We need 800 a year of the body for a robot arm's largest joint. Datum: joint axis z, crossed squarely by a neck's axis x. In mm, it holds:

- dust seal 143 x 4, in the front mouth at z = −84
- gear ring 142 across, against z = −36, twelve M5 screws on a 132 circle
- shaft seal 42 x 4, from z = −32.5
- bearing 47 x 7, back face at z = −21
- bonded stator 100 across, z = −14.5 to 17.5, with windings 5 longer each way
- bearing plate, seated at z = 25.5, 114 across, eight M3 threads on a 107 circle
- cap, 150 across, on a plane through z = 46 that rises 25° toward the neck, over a 3 mm foam gasket squeezed to 2, with four M3 screws 8 above that plane, at 55° and 130° to either side of the neck
- the next link's spigot, 128.94 x 15.85, entering the neck at x = 92, with twelve M5 threads leaning 14°, a 1 mm O-ring round its tip, and a 3 mm dowel that stands 4 out of its shoulder at y = 17.3, z = −64.7
- a rubber band over those screws, 15.4 wide and 2.5 thick.

A 7 mm cable runs from the neck to behind the plate. Torque and tilt reach 346 N m. The motor's heat must get out, and splashes stay out.

Gear, bearing and stator need one common axis, so a single body carries all their seats. It is sand cast in A356, with a core that leaves through the three mouths, and the seats are machined from 2 mm of stock at the gear, 3 to 4 at the stator and 7 at the bearing.

A bulkhead, up to 15 mm thick, separates gear from motor. It takes the gear's screws and the front bearing. From it rises a sleeve 7 mm thick round the stator, which leads the heat into the bulkhead and on to the outer wall.

Between sleeve and barrel about 15 mm stays open, enough for the 7 mm cable to climb from the neck to the back. The barrel's wall is 4.5 mm there and 3 at the front mouth.

The neck ends in a 129 mm bore, 16 deep, with twelve milled flats for the leaning screws. At the slanted seam a milled ledge takes the gasket, and a lip stands up inside the cap with four threaded pads for its screws.

CAD program (build123d, mm):

```python
"""Shoulder housing."""

import math
from types import SimpleNamespace as Sizes
from build123d import *

TUBE_OFFSET = 191
PITCH = {2.5: 0.45, 3: 0.5, 4: 0.7, 5: 0.8, 6: 1, 8: 1.25, 10: 1.5}
CLEARANCE = {2.5: 2.9, 3: 3.4, 4: 4.5, 5: 5.5, 6: 6.6, 8: 9, 10: 11}
BEARING_SLIDE = 0.005
LEAD = 0.5
BAND = 1.5
PORT_LEAN, PORT_SCREW_AT = 14, 5  # the screws cross the bore this far from the mouth
PORT_GRIP = {4: 2.9, 5: 3.8}  # of the socket's wall under a head
PORT_SEAT = Sizes(depth={4: 10.5, 5: 12}, end_r=7)  # a dovetail notch from the mouth
PORT_DOWEL = (3, 8)
SHOULDER_PORT = Sizes(r=73, bore=64.5, inside=58, depth=16, screws=12, screw=(5, 12))
WRIST_PORT = Sizes(r=46, bore=39, inside=34, depth=12, screws=12, screw=(4, 10))
WALL, STOCK, END_DRAFT, NECK_BLEND = 4.5, 2, 15, 3
SEAM_SLANT = 25
GASKET = 2
LIP_HEIGHT = 13
LIP_WALL = 3.5
LIP_PLAY = 0.9
CAP_WALL = 2.5
CAP_SCREW_ANGLES, CAP_SCREW_RISE = (55, 130, 230, 305), 8
SEAT_STOCK, PAD_R, PAD_PLAY = 1.5, 3.3, 0.15  # the gasket's ledge and the cap's four screw pads are milled
BEARING_WIDTH = 7
SEAL_WIDTH = 4
PLATE_THICK, PLATE_RIM, PLATE_SPIGOT = 11, 4, 2.5
POST_ANGLES = (60, 180, 300)
PLATE_SCREW_ANGLES = (80, 130, 168, 255, 280)
READER = 2.6
READ_GAP = 0.4
MOTOR_RING = Sizes(bore=21, r=27.5, read_at=24.3, thick=2, poles="64/63 pole pairs of 1.28")
WEB = Sizes(length=6, blend=1, at=0.55)  # of the torque sensor, a separate part


def joint_sizes(**given):
    """Adds the heights that follow from a joint's stack of parts."""
    j = Sizes(**given)
    j.front, j.crown = j.flank[0][1], j.flank[-1][1]
    j.face = j.front - j.ring
    j.spline_z = j.gear_z - j.gear_length
    j.hub_z = j.spline_z - j.flange
    j.hub_face, j.dowel_at = j.hub_z - j.hub, j.hub_screws[1] + j.dowel_out
    j.floor = j.gear_z + j.bulkhead
    j.seal_z = j.floor - BEARING_WIDTH - LEAD - SEAL_WIDTH
    j.stack_z = j.floor + j.end_turns + 1.5
    j.plate_z = j.stack_z + j.stack + j.end_turns + 0.5
    j.sleeve_top = j.plate_z + PLATE_SPIGOT
    j.brake_z = j.plate_z + PLATE_THICK
    j.brake_top = j.brake_z + j.brake_length
    j.board_z = j.sleeve_top + PLATE_RIM + j.post
    j.post_r, j.sleeve_r = j.stator_r + 3.5, j.stator_r + 7
    j.ring_top = j.board_z - READER - READ_GAP
    j.board_r, j.plate_flat = j.sleeve_r + 0.5, j.brake_r + 0.5
    j.flat = max(j.plate_flat, MOTOR_RING.r + 2)
    j.track_r, j.cam_r, j.end_r, j.shaft_bore = (j.shaft_r - step for step in (0.5, 1.5, 2.5, 4))
    j.across_flats, j.hexagon = 2 * j.cam_r - 1.5, 2 * j.shaft_r - 4
    j.cam_z, j.boss_z = j.spline_z + j.teeth + 6, min(j.gear_z, j.seal_z - 1.5)
    j.tube_bore, j.tube_seat, j.boss_r = j.tube_r - 1, j.tube_r + 0.25, j.tube_r + 3.5
    j.mouth_r, j.collar_r = j.gear_r + 0.5, j.gear_r - 3.5
    j.window_r = min(j.port.inside, j.spline_r + 3) - 0.5
    j.gauge_r, j.gauge_z = (j.hub_r + j.window_r) / 2, j.hub_face + WEB.at * j.hub
    return j


LARGE = joint_sizes(
    size=32, frame=32, flank=((74.5, -84), (77, -10), (75, 48), (69.5, 80), (58, 102), (36, 118)), ring=15, seam=46, step=107, tongue=(34, 9, 16, 18),
    gear_z=-36, gear_r=71, gear_length=42, race=22, spline_r=55, cup_r=41, teeth=14, gear_screws=(12, 66, 5, 30), spline_screws=(16, 50, 5, 12),
    flange=11, rim=5, hub=20, hub_r=36, hub_screws=(12, 29, 6, 25), dowel_out=0, spokes=(12, 7), web=1.7, corner=3.5, port=SHOULDER_PORT,
    bulkhead=15, shaft_r=17.5, bearing_r=23.5, seal_r=21, nose_seal_r=18.5, tube_r=10, tube_nose=17, tube_bearing=("6704", 13.5),
    stator_r=50, gap_r=34, stack=32, end_turns=5, coils=24, poles=20, brake_r=42, brake_length=20, post=40,
    bearing="6807", preload=300, motor="4.3 N m, 5.6 peak", brake="5 N m 17 W", amps=17, rated=280, peak=346, speed=120,
    grams=Sizes(case=1250, spline=1350, wave=330, stator=960, rotor=530, brake=485, disc=60, bearing=28))
SMALL = joint_sizes(
    size=17, frame=17, flank=((46.5, -62), (50, -10), (49, 35), (45.5, 60), (38.5, 81), (29, 94)), ring=12, seam=33, step=75, tongue=(31.5, 7.5, 9, 12),
    gear_z=-30, gear_r=40, gear_length=26.5, race=15, spline_r=30, cup_r=22, teeth=8, gear_screws=(12, 37, 3, 20), spline_screws=(16, 27, 3, 8),
    flange=7, rim=3, hub=11, hub_r=21.5, hub_screws=(8, 16.5, 4, 14), dowel_out=0, spokes=(4.5, 2.5), web=1, corner=2.5, port=WRIST_PORT,
    bulkhead=13, shaft_r=12.5, bearing_r=18.5, seal_r=16, nose_seal_r=13, tube_r=7.5, tube_nose=14, tube_bearing=("6702", 10.5),
    stator_r=30, gap_r=18.5, stack=18, end_turns=5, coils=12, poles=10, brake_r=26, brake_length=14, post=34,
    bearing="6805", preload=130, motor="0.7 N m, 0.9 peak", brake="0.6 N m 6 W", amps=5, rated=40, peak=50, speed=225,
    grams=Sizes(case=240, spline=260, wave=60, stator=260, rotor=65, brake=125, disc=15, bearing=21))
ROLL = joint_sizes(**vars(SMALL) | dict(
    size=20, flank=((48.5, -62), (50.4, -10), *SMALL.flank[2:]),
    gear_z=-28, gear_r=45, gear_length=28.5, race=15.5, spline_r=35, cup_r=26, gear_screws=(12, 42, 3, 20), spline_screws=(16, 31, 3, 10),
    flange=8, rim=4, hub=17, hub_r=24, hub_screws=(8, 18, 5, 20), spokes=(5, 3), bulkhead=11,
    grams=Sizes(**vars(SMALL.grams) | dict(case=320, spline=350, wave=85))))
SHOULDER_NECK = Sizes(port=SHOULDER_PORT, length=TUBE_OFFSET + LARGE.face, root=None)
UP = (Align.CENTER, Align.CENTER, Align.MIN)
FLIP = Rot(180, 0, 0)
BACK = Plane(origin=(0, 0, 0), x_dir=(-1, 0, 0), z_dir=(0, 1, 0))  # radius toward -x, height along z
NECK = Plane(origin=(0, 0, 0), x_dir=(0, 0, -1), z_dir=(0, -1, 0))  # radius toward -z, height along x


def tan(degrees):
    return math.tan(math.radians(degrees))


def polar(r, angle):
    return r * math.cos(math.radians(angle)), r * math.sin(math.radians(angle))


def spaced(count, half_step=True):
    return [(k + 0.5 * half_step) * 360 / count for k in range(count)]


def on_circle(r, z, angles, facing=Location()):
    return [Pos(*polar(r, a), z) * facing for a in angles]


def radial(r, z, angles):
    return [Rot(0, 0, a) * Pos(r, 0, z) * Rot(0, 90, 0) for a in angles]


def half_section(profile):
    """The face inside (radius, height) corners; a third number chamfers a corner, "arc" makes it the middle of an arc."""
    with BuildSketch() as section:
        with BuildLine():
            for before, corner, after in zip(profile[-1:] + profile, profile, profile[1:] + profile[:1]):
                if "arc" in corner:
                    ThreePointArc(before[:2], corner[:2], after[:2])
                elif "arc" not in after:
                    Line(corner[:2], after[:2])
        make_face()
        for r, z, size in (c for c in profile if len(c) == 3 and "arc" not in c):
            chamfer(section.vertices().sort_by_distance((r, z, 0))[0], size)
    return section.face()


def turn(profile, mode=Mode.ADD, plane=BACK):
    """Revolves a profile into the part being built."""
    revolve(plane * half_section(profile), Axis(plane.origin, plane.y_dir), mode=mode)


def holes(places, d, depth, thread=0, pitch=0, sink=0, counterbore=None, reamed=False):
    """A set of like holes, each running down from its place. thread is the tapped length."""
    return Sizes(places=places, d=d, depth=depth, thread=thread, pitch=pitch, sink=sink, counterbore=counterbore, reamed=reamed)


def tapped(places, d, length, through=False):
    return holes(places, d, length if through else length + 2 * PITCH[d], thread=length, pitch=PITCH[d])


def drill(*sets):
    """Cuts sets of holes into the part being built."""
    for h in sets:
        r, core = h.d / 2, (h.d - h.pitch) / 2
        mouth = [(r, 1)]
        if h.sink:
            mouth = [(h.sink / 2 + 1, 1), (r, r - h.sink / 2)]
        if h.counterbore:
            wide, deep = h.counterbore
            mouth = [(wide / 2, 1), (wide / 2, -deep), (r, -deep)]
        bottom = [(r, -h.thread), (core, -h.thread), (core, -h.depth)] if 0 < h.thread < h.depth else [(r, -h.depth)]
        with Locations(*h.places):
            add(turned([(0, 1), *mouth, *bottom, (0, -h.depth)]), mode=Mode.SUBTRACT)


def turned(profile, *hole_sets):
    with BuildPart() as piece:
        turn(profile)
        drill(*hole_sets)
    return piece.part


def port_screw_places(port, at, out):
    """On each screw's axis, this far outside the bore."""
    return [at * p * Rot(0, PORT_LEAN, 0) * Pos(0, 0, out) for p in radial(port.bore, -PORT_SCREW_AT, spaced(port.screws, False))]


def socket_holes(port, at):
    """at: the socket's mouth, z pointing out of it."""
    d = port.screw[0]
    return holes(port_screw_places(port, at, PORT_GRIP[d]), CLEARANCE[d], PORT_GRIP[d] + 1.5)


def screw_seat(port):
    """The flat under a port screw's head: its distance from the axis at its foot, its depth from the mouth, and its width."""
    d = port.screw[0]
    depth = PORT_SEAT.depth[d]
    return port.bore + PORT_GRIP[d] / math.cos(math.radians(PORT_LEAN)) - (depth - PORT_SCREW_AT) * tan(PORT_LEAN), depth, 2 * d


def port_dowel_place(port):
    """In the face of the mouth, between two screws."""
    return Pos(*polar(port.bore + 2.5, 180 / port.screws))


def socket_dowel(port, at):
    return holes([at * port_dowel_place(port)], PORT_DOWEL[0] + 0.05, PORT_DOWEL[1] / 2 + 0.5, reamed=True)


def machine_socket(port, at):
    """Faces a cast mouth, and cuts its bore, the band's seat and the screws' seats."""
    seat, inner, (foot, depth, width) = port.r - BAND, port.bore - 8, screw_seat(port)
    with BuildPart(mode=Mode.PRIVATE) as notch:
        with BuildSketch(Plane.XY.offset(-depth)):
            SlotCenterToCenter(width, 2 * PORT_SEAT.end_r, rotation=90)
        extrude(amount=depth + 1, taper=PORT_LEAN)
    with Locations(at):
        add(turned([(inner, -port.depth), (port.bore, -port.depth), (port.bore, 0, 0.3), (seat, 0), (seat, -port.depth), (port.r + 3, -port.depth), (port.r + 3, 6), (inner, 6)]), mode=Mode.SUBTRACT)
        with PolarLocations(foot + PORT_SEAT.end_r, port.screws):
            add(notch.part, mode=Mode.SUBTRACT)
    drill(socket_holes(port, at), socket_dowel(port, at))


def flank_line(j):
    return Edge.make_spline([Vector(r, z) for r, z in j.flank])


def bullet(j, inset=0, plane=BACK):
    """The outside of housing and cap as one body, or a surface that far inside it."""
    line = flank_line(j)
    points = [line @ t + (line % t).rotate(Axis.Z, 90) * inset for t in (k / 14 for k in range(15))]
    points = [points[0] - (line % 0) * 10, *points, points[-1] + (line % 1) * 5]
    with BuildPart() as body:
        with BuildSketch(plane):
            with BuildLine():
                Spline(*points)
                Polyline(points[-1], (0, points[-1].Y), (0, points[0].Y), points[0])
            make_face()
        revolve(axis=Axis.Z)
    return body.part


def seam_plane(j, rise=0):
    return Plane(Pos(0, 0, j.seam) * Rot(0, -SEAM_SLANT, 0)).offset(rise)


def cap_screw_places(j, inset=0):
    """Square to the flank, a little above the slanted seam."""
    line, places = flank_line(SMALL if j is ROLL else j), []  # ROLL wears the same cap as SMALL
    height = j.seam + CAP_SCREW_RISE / math.cos(math.radians(SEAM_SLANT))
    for angle in CAP_SCREW_ANGLES:
        ray = Axis((0, height, 0), (1, polar(tan(SEAM_SLANT), angle)[0], 0))
        point = line.find_intersection_points(ray)[0]
        lean = line.tangent_angle_at(line.param_at_point(point)) - 90
        places.append(Rot(0, 0, angle) * Pos(point.X, 0, point.Y) * Rot(0, 90 - lean, 0) * Pos(0, 0, -inset))
    return places


def neck_mouth(neck):
    return Pos(neck.length, 0, 0) * Rot(0, 90, 0)


def neck_line(neck, inset):
    r = neck.port.r - inset
    if not neck.root:
        return [(r, 0)]
    root_r, flare = neck.root
    return [(root_r - inset, 0), (root_r - inset, flare), (r, neck.length - neck.port.depth - inset)]


def housing_outside(j, neck, pad_stock=SEAT_STOCK):
    """The solid casting: barrel, neck and the lip under the cap, with stock on both mouths and the ledge, and pad_stock on the pads."""
    mouth, end, r = j.front - STOCK, neck.length + STOCK, j.flank[0][0]
    with BuildPart() as lip:
        add(bullet(j, CAP_WALL + LIP_PLAY))
        split(bisect_by=seam_plane(j, LIP_HEIGHT), keep=Keep.BOTTOM)
        split(bisect_by=seam_plane(j, -2), keep=Keep.TOP)
    with BuildPart() as casting:
        add(bullet(j))
        barrel_edges = casting.edges()
        turn([(0, 0), *neck_line(neck, 0), (neck.port.r, end), (0, end + neck.port.r * tan(END_DRAFT))], plane=NECK)
        barrel = casting.faces().filter_by(GeomType.REVOLUTION).sort_by(SortBy.AREA)[-1]
        fillet([e for e in barrel.edges() if e.bounding_box().min.X > 0 and e not in barrel_edges], NECK_BLEND)
        turn([(0, mouth - r * tan(END_DRAFT)), (r + 3, mouth + 3 * tan(END_DRAFT)), (r + 3, mouth - 30), (0, mouth - 30)], Mode.SUBTRACT)
        split(bisect_by=seam_plane(j, SEAT_STOCK), keep=Keep.BOTTOM)
        add(lip.part)
        with Locations(*cap_screw_places(j, CAP_WALL + PAD_PLAY)):  # the cap is screwed down on four pads and clears the lip between them
            add(turned([(0, -1.5), (PAD_R + 1.2, -1.5), (PAD_R - 0.8 * pad_stock, pad_stock), (0, pad_stock)]))
    return casting.part


def housing_room(j, neck):
    """The cored room: gear chamber, bulkhead bore, motor sleeve, the cable way round it and the neck, running out past all three mouths."""
    port = neck.port
    throat = neck.length - port.depth - 4
    with BuildPart() as mouth:
        add(bullet(j, CAP_WALL + LIP_PLAY + LIP_WALL))
        split(bisect_by=seam_plane(j, -8), keep=Keep.TOP)
    with BuildPart() as gear_wall:
        add(bullet(j, 0.5))
        split(bisect_by=Plane.XY.offset(j.floor), keep=Keep.BOTTOM)
    with BuildPart() as room:
        add(bullet(j, WALL))
        split(bisect_by=seam_plane(j, -5), keep=Keep.BOTTOM)
        add(mouth.part)
        turn([(0, 0), *neck_line(neck, WALL), (port.r - WALL, throat), (port.bore - STOCK, throat + 3), (port.bore - STOCK, neck.length + 25), (0, neck.length + 29)], plane=NECK)
        add(gear_wall.part, mode=Mode.SUBTRACT)
        turn([(0, j.floor - 1), (j.sleeve_r + 3, j.floor - 1), (j.sleeve_r, j.floor + 2), (j.sleeve_r, j.sleeve_top + STOCK), (j.stator_r - 2 - STOCK / 2, j.sleeve_top + STOCK),
              (j.stator_r - 2 - STOCK, j.floor + STOCK, 2), (0, j.floor + STOCK)], Mode.SUBTRACT)
        dish, land, boss = j.floor - 6, j.spline_r + 2, j.bearing_r + 4
        turn([(0, j.front - 29), (j.gear_r - STOCK, j.front - 25), (j.gear_r - STOCK, j.gear_z - STOCK, 2), (land, j.gear_z - STOCK), (land - 3, dish), (boss + 1, dish),
              (boss - 1, j.boss_z - STOCK), (j.shaft_r - 1, j.boss_z - STOCK), (j.shaft_r - 1, j.floor + 5), (0, j.floor + 5)])
    return room.part


def housing_holes(j):
    count, r, d, length = j.gear_screws
    return Sizes(gear=tapped(on_circle(r, j.gear_z, spaced(count), FLIP), d, length - j.race + 1.5),
                 posts=tapped(on_circle(j.post_r, j.sleeve_top, POST_ANGLES), 3, 7.5),
                 plate=tapped(on_circle(j.post_r, j.sleeve_top, PLATE_SCREW_ANGLES), 3, 7.5),
                 cap=tapped(cap_screw_places(j, CAP_WALL), 3, LIP_PLAY + LIP_WALL + 0.5, through=True))


def ledge_outline(j):
    """The inner edge of the gasket and of its ledge, as arcs in the plane of the seam."""
    plane = seam_plane(j, GASKET / 2)
    edge = plane.to_local_coords(section(bullet(SMALL if j is ROLL else j, CAP_WALL + PAD_PLAY), plane, mode=Mode.PRIVATE).face()).outer_wire()
    points = [(p.X, p.Y) for p in edge.positions([k / 24 for k in range(24)])]
    with BuildSketch() as outline:
        with BuildLine():
            for k in range(0, len(points), 2):
                ThreePointArc(points[k - 2], points[k - 1], points[k])
        make_face()
    return outline.face()


j = LARGE
neck = SHOULDER_NECK

bearing_z, seat_r, seal_top = j.floor - BEARING_WIDTH, j.bearing_r + BEARING_SLIDE, j.front + SEAL_WIDTH + 0.2
with BuildPart() as ledge:
    Cylinder(2 * j.gear_r, GASKET, align=UP)
    extrude(ledge_outline(j), GASKET, dir=(0, 0, 1), mode=Mode.SUBTRACT)
with BuildPart() as housing:
    add(housing_outside(j, neck, pad_stock=0))
    add(housing_room(j, neck), mode=Mode.SUBTRACT)
    # The seats of dust seal, gear, shaft seal, bearing and stator in one line
    turn([(0, j.front - 9), (j.gear_r + 12, j.front - 9), (j.gear_r + 12, j.front), (j.mouth_r, j.front, LEAD), (j.mouth_r, seal_top), (j.gear_r, seal_top), (j.gear_r, j.gear_z),
          (j.spline_r - 2, j.gear_z), (j.bearing_r + 6, j.boss_z), (j.shaft_r + 1, j.boss_z),
          (j.shaft_r + 1, j.seal_z), (j.seal_r, j.seal_z), (j.seal_r, bearing_z, LEAD), (seat_r, bearing_z), (seat_r, j.floor, LEAD),
          (j.stator_r - 2, j.floor), (j.stator_r - 2, j.stack_z), (j.stator_r, j.stack_z), (j.stator_r, j.sleeve_top, LEAD),
          (j.sleeve_r + 0.3, j.sleeve_top), (j.sleeve_r + 0.3, j.sleeve_top + 3), (0, j.sleeve_top + 3)], Mode.SUBTRACT)
    add(seam_plane(j) * ledge.part, mode=Mode.SUBTRACT)
    machine_socket(neck.port, neck_mouth(neck))
    drill(*vars(housing_holes(j)).values())

result = housing.part
```
